The front and top of an autonomous pallet truck need one smooth cover over the electrics. Coordinates: X from the middle, Y behind the bumper line, Z above the floor.

- Supports: front plate at Y 28.4, with M6 threads at X 0 and ±150, Z 208; deck at Z 781.6, with M6 threads at X ±150, Y 390 and 520. The console's posts, 13 across flats, screw into these through the shell and clamp it; they come out before it does.
- Electrics behind it, 740 wide.
- Side covers meet it along a line through (Y, Z) = (165, 184), (165, 520), (235, 748) and (560, 748), with its two corners rounded by 600 and 70.
- A console covers the middle, X ±197. Its devices hang inside X ±155, back to Y 250.
- A column 210 wide stands from Y 420 back.
- The bumper guard below ends at Z 183. Its riser stands in front of the shell's screws, up to Z 233, with its back at Y 20; the guard comes off first.
- Emergency stops, 22 mm type, at X ±345, Y 350.
- Light strips 12 wide at X ±339, from the front over the top to Y 281. Light must also show out to X ±373 between Z 650 and 683. An L-shaped lens is bonded over each strip: X 328 to 350, from Z 645 at the front to Y 305 on top, with a foot out to X 378 up to Z 688.
- It must come off to the front. 120 a year.

For 120 large covers a year, a vacuum-formed sheet needs only one open tool. I use ABS with a wall of 3.4 and paint it.

One tool has to release an upright front and a flat top. I lean its pull 55° forward from the vertical, which gives the front 55° of draft and the top 35°. The flanks get 1°. They stand 796 apart at the base and clear the electrics.

Front and top join through an arc of 120 that runs into one of 450. The long edges have a radius of 35, so the sheet isn't drawn thin over a sharp corner.

The wall rests directly on front plate and deck. At the front, 9.5 holes take steel sleeves, so the screws don't crush the plastic. The four holes over the deck are 9.5 too, with plain steel sleeves 9 outside, 6.4 inside and 3.4 long. On a bare 6.6 hole, a post at 6 Nm would press with 5 kN on 112 mm², which is 45 MPa, and ABS yields near 40. The sleeve takes the 5 kN on 31 mm², which is 160 MPa, and mild steel yields at 235. The post's hexagon reaches 1.75 past the hole's edge and holds the wall down.

The router cuts the rest: slots 16 wide for the lights, windows for their feet, 22.5 holes for the stops, the opening under the console, and a notch round the column. The notch is open to the rear, so the shell pulls off forward.

CAD program (CadQuery, mm):

```python
"""Shell."""

import math
import cadquery as cq


def polar(r, angle):
    return r * math.cos(math.radians(angle)), r * math.sin(math.radians(angle))


def both(*points):
    """The points, and their mirror images about the second axis."""
    return [(s * p[0], *p[1:]) for p in points for s in SIDES]


def symmetric(*half):
    """An outline from its right half, which is listed from the bottom up."""
    return [*half, *[(-p[0], *p[1:]) for p in reversed(half)]]


SIDES = (1, -1)
CLEAR = {3: 3.4, 4: 4.5, 5: 5.5, 6: 6.6, 8: 9, 10: 11, 12: 13, 16: 17.5, 22: 22.5}  # 22.5: IEC 60947-5-1 panel hole
SKIN = 3.4  # formed wall
SHELL_FRONT, SHELL_REAR, SHELL_FOOT, SHELL_TOP = 25, 560, 184, 785
SHELL_SEAM = [(165, SHELL_FOOT), (165, 520, 600), (235, 748, 70), (SHELL_REAR, 748)]  # where the shell ends on each side
SHELL = dict(front=SHELL_FRONT, top=SHELL_TOP, brow=120, turn=70, crown=450, half=398, edge=35, draft=1, pull=55, base=SHELL_SEAM[0])
SHELL_SCREWS = [(x, 208) for x in (-150, 0, 150)]  # behind the riser
SHELL_OPENING = symmetric((155, 0), (155, 250, 15))  # under the console
LIGHT_X, LIGHT_W, LIGHT_FOOT_X, LIGHT_Z, LIGHT_FOOT_Z, LIGHT_END = 328, 22, 378, 645, 688, 305
LIGHT_MIDDLE, LIGHT_SLOT, LIGHT_RIM = LIGHT_X + LIGHT_W / 2, 16, 5  # the slot for the LED strip
LIGHT_WINDOW = (LIGHT_MIDDLE, LIGHT_FOOT_X - LIGHT_RIM, LIGHT_Z + LIGHT_RIM, LIGHT_FOOT_Z - LIGHT_RIM, 4)  # behind the foot of the L
LIMITER = (9, 16, 1)  # steel sleeve, flange and its thickness, under the screws of shell and console; under the posts the sleeve is plain
SHOULDER_STOP = (345, 350)
CONSOLE_POSTS = both((150, 390), (150, 520))
PLATE = 10
BULKHEAD_Y = 410
COLUMN_HALF = 105
COLUMN_Y = BULKHEAD_Y + PLATE


def outline(points):
    """A polygon as a sketch; a third number rounds that corner."""
    corners = [p[:2] for p in points]
    shape = cq.Sketch().polygon([*corners, corners[0]])
    for p in points:
        if len(p) > 2:
            shape = shape.reset().vertices(cq.selectors.NearestToPointSelector((*p[:2], 0))).fillet(p[2])
    return shape.reset()


def pull_plane(form):
    """The cross-section plane of the forming tool; its y axis is the way the cover bulges."""
    y, z = polar(1, 90 + form["pull"])
    return cq.Plane(origin=(0, *form["base"]), xDir=(1, 0, 0), normal=(0, -z, y))


def arc_points(centre, r, start, size):
    """Eleven points along an arc, and the directions at its ends; it runs clockwise."""
    points = []
    for k in range(11):
        y, z = polar(r, start - size * k / 10)
        points.append((centre[0] + y, centre[1] + z))
    return points, [cq.Vector(*polar(1, a - 90)) for a in (start, start - size)]


def shoulder(form, inset):
    """The arcs of a cover's brow and crown, from the front up."""
    brow, crown, turn = form["brow"], form["crown"], form["turn"]
    y, z = polar(crown - brow, 180 - turn)
    crown_at = (form["front"] + brow - y, form["top"] - crown)
    brow_at = (crown_at[0] + y, crown_at[1] + z)
    return (arc_points(brow_at, brow - inset, 180, turn),
            arc_points(crown_at, crown - inset, 180 - turn, 90 - turn))


def side_profile(form, inset):
    """A cover from the side: upright front, brow, crown and flat top."""
    (front, front_ends), (top, top_ends) = shoulder(form, inset)
    return (
        cq.Workplane("YZ")
        .moveTo(form["front"] + inset, -200)
        .lineTo(*front[0])
        .spline(front[1:], tangents=front_ends, scale=False, includeCurrent=True)
        .spline(top[1:], tangents=top_ends, scale=False, includeCurrent=True)
        .lineTo(SHELL_REAR + 200, form["top"] - inset)
        .lineTo(SHELL_REAR + 200, -200)
        .close()
    )


def formed_body(form, inset, below=50, height=600):
    """A cover's solid form, inset from its outside, down to `below` past the tool's mouth."""
    pull = pull_plane(form)
    half = form["half"] - inset
    lean = math.tan(math.radians(form["draft"]))
    drafted = (
        cq.Workplane(pull)
        .polyline(symmetric((half + below * lean, -below), (half - height * lean, height)))
        .close()
        .extrude(1000, both=True)
    )
    return (
        side_profile(form, inset)
        .extrude(form["half"] + 50, both=True)
        .intersect(drafted)
        .edges()
        .filter(lambda e: abs(e.Center().x) > form["half"] / 2 and pull.toLocalCoords(e.Center()).y > 1 - below)
        .fillet(form["edge"] - inset)
    )


def column_opening(rear):
    return symmetric((COLUMN_HALF + 1.5, COLUMN_Y - 1.5, 8), (COLUMN_HALF + 1.5, rear))


def light_windows():
    """The openings behind the feet of both lights, seen from the front."""
    x0, x1, z0, z1, r = LIGHT_WINDOW
    return (
        cq.Workplane("XZ")
        .pushPoints(both(((x0 + x1) / 2, (z0 + z1) / 2)))
        .rect(x1 - x0, z1 - z0)
        .extrude(-SHELL_FRONT - 20)
        .edges("|Y")
        .fillet(r)
    )


shell = formed_body(SHELL, 0).cut(formed_body(SHELL, SKIN))

behind = outline([(-50, -200), (-50, SHELL_FOOT), *SHELL_SEAM, (SHELL_REAR, 900), (800, 900), (800, -200)])
shell = shell.cut(cq.Workplane("YZ").placeSketch(behind).extrude(SHELL["half"] + 10, both=True))

top = cq.Workplane("XY", origin=(0, 0, SHELL_TOP))
depth = LIGHT_Z + LIGHT_RIM - SHELL_TOP
shell = shell.cut(
    cq.Workplane(top.plane)
    .pushPoints(both((LIGHT_MIDDLE, 0)))
    .slot2D(2 * (LIGHT_END - LIGHT_RIM), LIGHT_SLOT, 90)
    .extrude(depth)
)
for opening in (SHELL_OPENING, column_opening(SHELL_REAR + 20)):
    shell = shell.cut(cq.Workplane(top.plane).placeSketch(outline(opening)).extrude(depth))
for d, points in ((CLEAR[22], both(SHOULDER_STOP)), (LIMITER[0] + 0.5, CONSOLE_POSTS)):
    shell = shell.cut(cq.Workplane(top.plane).pushPoints(points).circle(d / 2).extrude(depth))

shell = shell.cut(light_windows())
shell = shell.cut(
    cq.Workplane("XZ", origin=(0, SHELL_FRONT - 1, 0))
    .pushPoints(SHELL_SCREWS)
    .circle((LIMITER[0] + 0.5) / 2)
    .extrude(-SKIN - 2)
)

result = shell
```
